This bracket hangs from the front of a robot's turntable and guides a 75 mm hose conduit, turning with it. Heights are from the floor, and forward distances from the base axis. The turntable's flat pad lies 336 mm forward, with four M8 threads 30 mm either side of the middle, at heights of 490 and 512 mm. In the same plane, 246 mm to one side and 536 mm up, a neighbouring shelf has an M8 thread and needs a tie to the turntable. The conduit's swivelling holder screws up into an M16 x 1.5 thread 415 mm forward, against a face 214 mm up; the conduit's centre is 54 mm lower. Allow 200 N there in any direction. Paint mist and thinners reach it. 400 a year.

One sheet can do both jobs, so the hanger is laser cut from 8 mm S235 steel, bent twice and powder coated. Its upper part lies flat on the pad. A sloping arm, about 32 mm wide at its root, reaches sideways to the shelf's screw and stays in the same plane, so it needs no bend.

Below the pad the plate leans 8° forward, then turns level into a foot that carries the M16 thread. The full 8 mm gives that thread five turns.

The shin narrows to 60 mm. The conduit's centre is 231 mm from the top of this waist, so 200 N gives 46 N m. On a section of 60 x 8 mm that is 72 MPa, a third of the yield stress. The foot widens again to 124 mm. Both bends have an inside radius of 10 mm, more than the thickness, so that the steel doesn't crack.

The part in build123d (millimetres):

```python
"""Hose hanger."""

import math
from dataclasses import dataclass
from build123d import *

SWIVEL = 23
FLOOR = Location()
TURRET = Rot(0, 0, SWIVEL)
FLIP = Rot(180, 0, 0)
ALONG_X = Plane.YZ.location
HUB_BOTTOM = 312
GASKET_FITTED = 1.7
TURRET_COVER = 8
BRACKET = 8
BRACKET_BEND = 10
HANGER_FACE, HANGER_KNEE, HANGER_FOOT, HANGER_SLANT = -336, 425, 218, 8
METRIC = {3: (0.5, 3.4, 6.5, 5.5, 2.5), 4: (0.7, 4.5, 8, 7, 3), 5: (0.8, 5.5, 10, 8.5, 4), 6: (1, 6.6, 11, 10, 5), 8: (1.25, 9, 15, 13, 6),
          10: (1.5, 11, 18, 16, 8), 12: (1.75, 13.5, 20, 18, 10), 16: (2, 17.5, 26, 24, 14), 24: (3, 26, 50, 36, 19)}
FOOT_UNDERSIDE = Pos(0, 0, HUB_BOTTOM) * FLIP
ON_GASKET = Pos(0, 0, GASKET_FITTED)


def neighbours(items):
    return zip(items[-1:] + items[:-1], items, items[1:] + items[:1])


def chained(arcs):
    """The face inside a ring of arcs (start, middle, end) or corners (point,), joined by straight lines."""
    edges = []
    for _, arc, following in neighbours(arcs):
        if len(arc) == 3:
            edges.append(Edge.make_three_point_arc(*arc))
        if (Vector(arc[-1]) - Vector(following[0])).length > 1e-6:
            edges.append(Edge.make_line(arc[-1], following[0]))
    face = Face(Wire(edges))
    return face if face.normal_at().Z > 0 else -face


def rounded(corners, inset=0):
    """A polygon of corners (u, v, radius), anticlockwise, drawn in by inset."""
    arcs = []
    for before, (u, v, radius), after in neighbours(corners):
        corner = Vector(u, v)
        back, on = (Vector(*before[:2]) - corner).normalized(), (Vector(*after[:2]) - corner).normalized()
        half, middle, convex = math.acos(back.dot(on)) / 2, (back + on).normalized(), math.copysign(1, on.cross(back).Z)
        corner += middle * (convex * inset / math.sin(half))
        if radius:
            radius = max(radius - convex * inset, 4)
            leg = radius / math.tan(half)
            arcs.append((corner + back * leg, corner + middle * (radius / math.sin(half) - radius), corner + on * leg))
        else:
            arcs.append((corner,))
    return chained(arcs)


def chamfered(profile):
    """The plain corners (r, z) of a profile whose corners may name a chamfer: (r, z, chamfer)."""
    points = []
    for before, corner, after in neighbours(profile):
        if len(corner) == 2:
            points.append(tuple(corner))
            continue
        for other in (before, after):
            share = corner[2] / math.dist(corner[:2], other[:2])
            points.append(tuple(corner[k] + (other[k] - corner[k]) * share for k in (0, 1)))
    return points


def half_section(profile):
    """The half section of a round piece, ready to revolve about z."""
    return Face(Wire.make_polygon([(r, 0, z) for r, z in chamfered(profile)]))


def bent_strip(path, thickness, radius):
    """The edge view of a bent strip along a middle line of points."""
    sides = [], []
    for k, point in enumerate(path):
        back, on = (Vector(path[min(max(i, 0), len(path) - 2) + 1]) - Vector(path[min(max(i, 0), len(path) - 2)]) for i in (k - 1, k))
        ahead = (back.normalized() + on.normalized()).normalized()
        left = Vector(-ahead.Y, ahead.X) * (thickness / 2 / ahead.dot(on.normalized()))
        for side, hand in zip(sides, (-1, 1)):
            corner, bend = Vector(point) + left * hand, back.cross(on).Z * hand
            side.append((corner.X, corner.Y, 0 if abs(bend) < 1e-9 else radius + thickness * (bend < 0)))
    return rounded(sides[0] + sides[1][::-1])


def seen_from(frame, place):
    return frame.inverse() * place


def facing(point, direction):
    return Plane(point, z_dir=direction).location


@dataclass
class Holes:
    """Like holes. Each place lies on the face, with z out of the metal."""

    places: list
    d: float
    depth: float
    flat: bool = False
    pointed: bool = False
    reamed: bool = False
    sink: float = 0
    tap: int = 0
    tap_depth: float = 0
    pitch: float = 0

    @property
    def drilled(self):
        return round(self.d - (0.2 if self.d <= 13 else 0.5), 1) if self.reamed else round(self.d, 2)


def tapped(places, size, depth, through=False, pitch=None):
    pitch = pitch or METRIC[size][0]
    return Holes(places, round(size - pitch, 1), depth if through else round(depth + 2 * pitch, 1), tap=size, tap_depth=depth, pitch=pitch)


def drill(hole_sets):
    """Cuts holes, with their threads and countersinks, into the piece that is being built."""
    cutters = []
    for holes in hole_sets:
        r = holes.d / 2
        mouth = [(r, 0)]
        if holes.sink:
            mouth = [(r, r - holes.sink / 2), (holes.sink / 2, 0)]
        if holes.tap:
            mouth = [(r, -holes.tap_depth), (holes.tap / 2, -holes.tap_depth), (holes.tap / 2, 0)]
        ledge = [(holes.drilled / 2, -holes.depth)] * (holes.pointed and holes.reamed)
        floor = [(0, -holes.depth - 0.3 * holes.drilled * holes.pointed), *ledge, (r, -holes.depth)]
        profile = floor[:1] + mouth[1:] if holes.tap_depth == holes.depth else floor + mouth
        cutter = Solid.revolve(half_section(profile + [(0, 0)]), 360, Axis.Z)
        cutters += [place * cutter for place in holes.places]
    if cutters:
        add(cutters, clean=False, mode=Mode.SUBTRACT)


@dataclass(eq=False)
class Screws:
    """A set of like screws. Each place is the seat of a head; grip is the way from there to the tapped face. A washer is (bore, outside, thickness)."""

    body: str
    frame: Location
    places: list
    d: int
    length: float
    grip: float
    standard: str = "ISO4762"
    washer: tuple = ()

    @property
    def name(self):
        kind = {"ISO4762": "Cap", "ISO7380": "Button", "ISO10642": "Countersunk", "ISO4026": "Set"}[self.standard]
        return f"{kind} screw M{self.d}x{self.length}"

    def at(self, frame=FLOOR, down=0):
        return [seen_from(frame, self.frame * place * Pos(0, 0, -down)) for place in self.places]

    def through(self, frame, start=0, end=None):
        sink = round(2.24 * self.d + 0.05, 1) if self.standard == "ISO10642" else 0
        return Holes(self.at(frame, start), METRIC[self.d][1], (end or self.grip) - start, sink=sink)

    def recess(self, frame, depth):
        d, deeper = (self.washer[1] + 1, self.washer[2]) if self.washer else (METRIC[self.d][2], 0)
        return Holes(self.at(frame, -depth), d, depth + deeper, flat=True)

    def threads(self, frame, through=0):
        depth = through or math.ceil(self.length - self.grip + 1.5 * METRIC[self.d][0])
        return tapped(self.at(frame, self.grip), self.d, depth, bool(through))


HANGER_Y = HANGER_FACE - BRACKET / 2
HANGER_ANKLE = HANGER_Y - (HANGER_KNEE - HANGER_FOOT) * math.tan(math.radians(HANGER_SLANT))
HANGER_PATH = [(HANGER_Y, 600), (HANGER_Y, HANGER_KNEE), (HANGER_ANKLE, HANGER_FOOT), (HANGER_ANKLE - 66, HANGER_FOOT)]
STRUT_END = (246, 536)
FOOT_PLATE = FOOT_UNDERSIDE * ON_GASKET
SWIVELS = [FOOT_PLATE * Pos(15, -138, TURRET_COVER), TURRET * Pos(0, HANGER_ANKLE - 46, HANGER_FOOT - BRACKET / 2) * Rot(0, 0, 26) * FLIP]
PORT_PITCH = 1.5
HANGER_SCREWS = Screws("turret", TURRET, [facing((x, HANGER_FACE - BRACKET, z), (0, -1, 0)) for x in (-30, 30) for z in (490, 512)], 8, 25, BRACKET)
STRUT_SCREW = Screws("turret", TURRET, [facing((STRUT_END[0], HANGER_FACE - BRACKET, STRUT_END[1]), (0, -1, 0))], 8, 16, BRACKET)


def swivel_thread(swivel, frame, thickness):
    return tapped([seen_from(frame, swivel)], 16, thickness, True, PORT_PITCH)


HANGER_HEAD = [(46, 450), (264, 526), (264, 556), (240, 556), (46, 484), (46, 530), (-46, 530)]  # x, z
HANGER_SHIN = Pos(0, HANGER_Y, HANGER_KNEE) * Rot(90 - HANGER_SLANT, 0, 0)
HANGER_WAIST = [(46, -12), (30, -45), (30, -165), (62, -181)]  # half width, way up the shin
HANGER_HOLES = [HANGER_SCREWS.through(TURRET), STRUT_SCREW.through(TURRET), swivel_thread(SWIVELS[1], TURRET, BRACKET)]

narrow, wide = HANGER_WAIST[0][0], HANGER_WAIST[-1][0]
front = [(-wide, 0), (wide, 0), (wide, 330), (narrow, 330), *HANGER_HEAD, (-narrow, 330), (-wide, 330)]
with BuildPart() as hanger:
    extrude(ALONG_X * bent_strip(HANGER_PATH, BRACKET, BRACKET_BEND), 300, both=True)
    extrude(Plane.XZ * chained([(corner,) for corner in front]), 500, mode=Mode.INTERSECT)
    for hand in (1, -1):
        extrude(HANGER_SHIN * chained([((hand * u, v),) for u, v in [*HANGER_WAIST, (100, -12)]]), BRACKET, both=True, mode=Mode.SUBTRACT)
    drill(HANGER_HOLES)

result = hanger.part
```
